Five links side by side form the underside of a prosthetic foot's heel, and each is closed from two 5.75 mm halves round the adjuster of a 1.5 mm cord; this half takes the points of two M2.5 × 8 screws, 13.5 mm apart, whose heads sit in the other half 3.05 mm from the joint plane. From the front screw, to the rear and up in millimetres, shafts of 6 and 5.9 mm cross at (24, 4) and (30, -4), a 3 mm pin at (-1.5, 10.3), and the cord's M3 stud lies along the link at height -4 with a 3.5 mm square head that may not turn and a nut of 6.4 × 3 mm that bears at 17 and is reached from the ground at -9.5. The link in front bends by up to 30° against this one about (-5.9, 0.3), where the round tip of its 4.5 mm wide tooth lies; its 1.1 mm side wall laps over this half's outer face, and a 1.8 mm elastic at height 5.6, 3 mm from the joint plane, ties it to this half with a 3.8 mm cone that seats at 2.5. The cord pulls with 400 N, 1.1 kN at worst, the wearer's 981 N may strike on one link's rear corner, this half's outer face may have to hold 8 mm countersunk shaft screws, and 100 halves are needed a year.

Heel strike and the stud's pull call for metal, and milled 7075 keeps it light. It also holds a thread: the screws reach 8 - 3.05 = 4.95 mm into this half, two diameters, so no nuts are needed.

Both shaft bores are countersunk to 8.3 mm at the outer face, so one shape serves in the middle and at the edge of the foot. Two 2 mm dowel holes keep the bores in line with the other half.

The stud lies in a slot open at the tread. Walls beside it, 0.1 mm clear of its square head, keep it from turning. The nut bears on the rear ends of these walls, which are 9.5 mm long, and with its lower rim on a 2 mm wall beneath them. A wider window gives access to it. The cord's channel has mouths of 1.5 mm radius where the cord's eye passes, so that no edge cuts it.

The rear lower corner has a 5.8 mm radius to roll on at heel strike. Round the stud and the nut the half is hollowed to a 1 mm outer wall and a 1.5 mm tread.

The model, in FreeCAD:

```python
"""Heel link tapped half."""

import math
import FreeCAD as App
import Part
from FreeCAD import Vector

LINK_W = 11.5
HALF_W = LINK_W / 2
FACE, FACE_GAP = 7, 0.1  # from the rear screw of the link in front to its flat end face, which meets this link's face when the joint is straight
WIDE_SPAN = 15.1  # between the screws on both sides of a joint; this link's joint is the wide one
HEEL_TREAD_Z = -9.5
TOOTH_ROOT, TOOTH_ROOT_R, TOOTH_TIP, TOOTH_TIP_R, TOOTH_HALF_W = (6.5, 0.8), 1.7, (9.2, 0.3), 1.4, 2.25  # from a link's rear screw; it keeps the next link in line
PRINT_PLAY = 0.25
RECESS_R = 5.5
RECESS_T = 1.3
LUG_Y, LUG_Z, LUG_R, LUG_BORE = 3, 5.6, 2.75, 2.7
LUG_TOP = LUG_Z + LUG_R
LINK_SCREW_D = 2.5
CORE_WALL = 1
SLOT_HALF_W = 1.2
SHAFT_D = 6
SHAFT_SCREW_HEAD = 8
SHAFT_CSK_D = SHAFT_SCREW_HEAD + 0.3
HEEL_SPAN = 13.5
HEEL_PIVOT, HEEL_TIE, HORN = (24, 4), (30, -4), (-1.5, 10.3)
HEEL_BOSS_R, HORN_R, HORN_PIN_D = 6.2, 4, 3
HEEL_BACK_X, HEEL_STEP_Z, HEEL_SHOULDER_Z, HEEL_RIB_T = 36.2, 4.3, 3.6, 1
HEEL_FACE_X, HEEL_SEAT_X, HEEL_EDGE = FACE + FACE_GAP - WIDE_SPAN, 2.5, 0.4
HEEL_SWING = 44  # the heel link's nose and its gap for the tooth leave room for this bend
HEEL_FLOOR, HEEL_ROOF, HEEL_FAIRLEAD_R, HEEL_FAIRLEAD_X, HEEL_MOUTH_R = -4.2, -2.1, 8, 1, 1.5  # the tendon's channel
DOWELS, DOWEL_D, DOWEL_L = ((18.4, 1.7), (32.8, 1.4)), 2, 6  # they hold the halves' shaft bores in line
STUD_Z = -4
STUD_HEAD_W = 3.5
STUD_SLOT_X, STUD_SLOT_HALF_W, ANCHOR_X, ANCHOR_END = 3.4, STUD_HEAD_W / 2 + 0.1, 17, 26.1
CAPSTAN_D = 6.4
CAPSTAN_H = 3
WINDOW_L, WINDOW_HALF_W, TREAD_T = CAPSTAN_H + 0.4, CAPSTAN_D / 2 + 0.3, 1.5


def polar(centre, r, angle):
    return centre[0] + r * math.cos(math.radians(angle)), centre[1] + r * math.sin(math.radians(angle))


def shifted(a, b):
    return a[0] + b[0], a[1] + b[1]


def bearing(a, b):
    return math.degrees(math.atan2(b[1] - a[1], b[0] - a[0]))


def roller(centre, r):
    """A circle that an outline wraps round; with a negative radius it lies outside the outline."""
    return (*centre, r, "wrapped")


def tangent(a, ra, b, rb):
    """The slope of the line that touches two circles, which lie to its left if their radii are positive."""
    return bearing(a, b) + math.degrees(math.asin((ra - rb) / math.dist(a[:2], b[:2])))


def outline(*corners):
    """A closed profile through sharp corners (x, z), rounded corners (x, z, radius) and rollers."""
    pairs = list(zip(corners, corners[1:] + corners[:1]))
    sense = math.copysign(1, sum(a[0] * b[1] - a[1] * b[0] for a, b in pairs))
    radius = lambda c: sense * c[2] if len(c) == 4 else 0
    slopes, bends = [tangent(a, radius(a), b, radius(b)) for a, b in pairs], []
    for c, come, go in zip(corners, slopes[-1:] + slopes, slopes):
        if r := radius(c):
            turn = (go - come) % math.copysign(360, r)
            bends.append([polar(c, r, come + turn * k / 2 - 90) for k in range(3)])
        elif len(c) == 3:
            turn = (go - come + 180) % 360 - 180
            r = math.copysign(c[2], turn)
            centre = polar(c, r / math.cos(math.radians(turn / 2)), come + turn / 2 + 90)
            bends.append([polar(centre, r, come + turn * k / 2 - 90) for k in range(3)])
        else:
            bends.append([c])
    bends = [[Vector(x, 0, z) for x, z in bend] for bend in bends]
    edges = []
    for bend, following in zip(bends, bends[1:] + bends[:1]):
        if len(bend) == 3:
            edges.append(Part.Arc(*bend).toShape())
        edges.append(Part.LineSegment(bend[-1], following[0]).toShape())
    return Part.Face(Part.Wire(edges))


def prism(face, y0, y1):
    """Extrudes a side-view profile from y0 to y1."""
    return face.translated(Vector(0, y0, 0)).extrude(Vector(0, y1 - y0, 0))


def rod_x(x0, x1, y, z, d):
    return Part.makeCylinder(d / 2, x1 - x0, Vector(x0, y, z), Vector(1, 0, 0))


def rod_y(centres, y0, y1, d):
    return [Part.makeCylinder(d / 2, y1 - y0, Vector(x, y0, z), Vector(0, 1, 0)) for x, z in centres]


def shaft_bores(centres, bore):
    """Through a link half, with the countersink for the shaft's end screw."""
    sinks = [Part.makeCone(SHAFT_CSK_D / 2, bore / 2, (SHAFT_CSK_D - bore) / 2, Vector(x, HALF_W, z), Vector(0, -1, 0)) for x, z in centres]
    return rod_y(centres, 0, HALF_W, bore) + sinks


def gap_profile(span, swing):
    """In front of a link's first screw, for the tooth of the link before; wider if it is to swing about the tooth's tip."""
    tip, reach, slope = shifted(TOOTH_TIP, (-span, 0)), math.dist(TOOTH_TIP, TOOTH_ROOT), bearing(TOOTH_TIP, TOOTH_ROOT)
    return outline(roller(tip, TOOTH_TIP_R + PRINT_PLAY), *[roller(polar(tip, reach, slope + turn), TOOTH_ROOT_R + PRINT_PLAY) for turn in (0, *swing)])


HEEL_SCREWS = ((0, 0), (HEEL_SPAN, 0))


def heel_link_profile():
    pole = shifted(TOOTH_TIP, (-WIDE_SPAN, 0))
    return outline(roller(pole, pole[0] - HEEL_FACE_X), (0.9, HEEL_TREAD_Z, 2), (HEEL_BACK_X, HEEL_TREAD_Z, 5.8), (HEEL_BACK_X, HEEL_STEP_Z, 2), (30.6, HEEL_STEP_Z + 0.4, 2.2), roller(HEEL_PIVOT, HEEL_BOSS_R),
                   (18, LUG_TOP, 2.2), (HORN[0] + HORN_R, LUG_TOP, 1.7), roller(HORN, HORN_R), (-5.3, 6, 3), (HEEL_FACE_X, 3.6, 1.5))


def heel_shoulder_profile():
    """The step in the outer face where the elastic's cone lies."""
    return outline((HEEL_SEAT_X, HEEL_SHOULDER_Z, 1.1), (17, HEEL_SHOULDER_Z, 4), (19.5, 9), (19.5, 13), (HEEL_SEAT_X, 13))


def heel_recess_profile():
    return outline((-12, 1.4), (-RECESS_R, 1.4, 1.1), roller((0, 0), -RECESS_R), (1.5, -7, 1.1), (1.5, -13), (-12, -13))


def heel_gap_profile():
    return gap_profile(WIDE_SPAN, [HEEL_SWING])


def heel_channel_profile():
    """The tendon's way from its stud out over the fairlead. Floor and roof are rounded at the back for the two legs of its eye."""
    hump, end, low, high = (HEEL_FAIRLEAD_X, HEEL_FLOOR - HEEL_FAIRLEAD_R), STUD_SLOT_X + 3, HEEL_FLOOR - 3, HEEL_ROOF + 3
    return outline((-8, -8.7), roller(hump, -HEEL_FAIRLEAD_R), (STUD_SLOT_X, HEEL_FLOOR - 0.2, HEEL_MOUTH_R), (STUD_SLOT_X + 0.2, low), (end, low),
                   (end, high), (STUD_SLOT_X + 0.2, high), (STUD_SLOT_X, HEEL_ROOF, HEEL_MOUTH_R), (-3.4, HEEL_ROOF, 1.5), (-5, 0), (-9, 0))


def heel_slot_profile():
    return outline((STUD_SLOT_X, -13), (ANCHOR_END, -13), (ANCHOR_END, HEEL_ROOF, 1.1), (HEEL_SPAN + HEEL_ROOF, HEEL_ROOF, 2), (HEEL_SPAN + HEEL_ROOF, 1.4, 1.1), (STUD_SLOT_X, 1.4, 1.1))


def heel_window_profile():
    return outline((ANCHOR_X, -13), (ANCHOR_X + WINDOW_L, -13), (ANCHOR_X + WINDOW_L, STUD_Z, 1.1), (ANCHOR_X, STUD_Z, 1.1))


def heel_core_profiles():
    """In front of and round the two walls that key the stud, and behind the wall that its nut bears on."""
    floor, top, wall, key = HEEL_TREAD_Z + TREAD_T, HEEL_SHOULDER_Z - 1.2, STUD_SLOT_X, STUD_Z - STUD_HEAD_W / 2 + 0.1
    front = (wall, floor), (ANCHOR_X - 2, floor), (ANCHOR_X - 2, key), (7.5, key), (7.5, HEEL_ROOF), (HEEL_SPAN - wall, HEEL_ROOF), (HEEL_SPAN - wall, top), (wall, top)
    rear = (ANCHOR_X, floor), (ANCHOR_END, floor), (ANCHOR_END, STUD_Z + CAPSTAN_D / 2), (ANCHOR_X, STUD_Z + CAPSTAN_D / 2 + 0.9)
    return [outline(*[(x, z, 1.1) for x, z in corners]) for corners in (front, rear)]


HEEL_SHAFT_BORE, HORN_BORE, DOWEL_DEPTH = SHAFT_D, HORN_PIN_D + 0.1, DOWEL_L / 2 + 0.8


def heel_half():
    part = prism(heel_link_profile(), 0, HALF_W)
    part = part.makeChamfer(HEEL_EDGE, [e for e in part.Edges if e.CenterOfMass.y > HALF_W - 0.001])
    cuts = [
        prism(heel_shoulder_profile(), HEEL_RIB_T, HALF_W),
        prism(heel_recess_profile(), HALF_W - RECESS_T, HALF_W),
        prism(heel_gap_profile(), 0, TOOTH_HALF_W + PRINT_PLAY),
        prism(heel_channel_profile(), 0, SLOT_HALF_W),
        prism(heel_slot_profile(), 0, STUD_SLOT_HALF_W),
        prism(heel_window_profile(), 0, WINDOW_HALF_W),
    ]
    cuts += [prism(profile, 0, HALF_W - CORE_WALL) for profile in heel_core_profiles()]
    cuts += rod_y(HEEL_SCREWS, 0, HALF_W, LINK_SCREW_D)
    cuts += rod_y(DOWELS, 0, DOWEL_DEPTH, DOWEL_D)
    cuts += shaft_bores([HEEL_PIVOT, HEEL_TIE], HEEL_SHAFT_BORE)
    cuts += rod_y([HORN], 0, HALF_W, HORN_BORE)
    cuts.append(rod_x(HEEL_FACE_X - 1, HEEL_SEAT_X + 0.5, LUG_Y, LUG_Z, LUG_BORE))
    for tool in cuts:
        part = part.cut(tool)
    return part.removeSplitter()


result = heel_half()
Part.show(result)
```
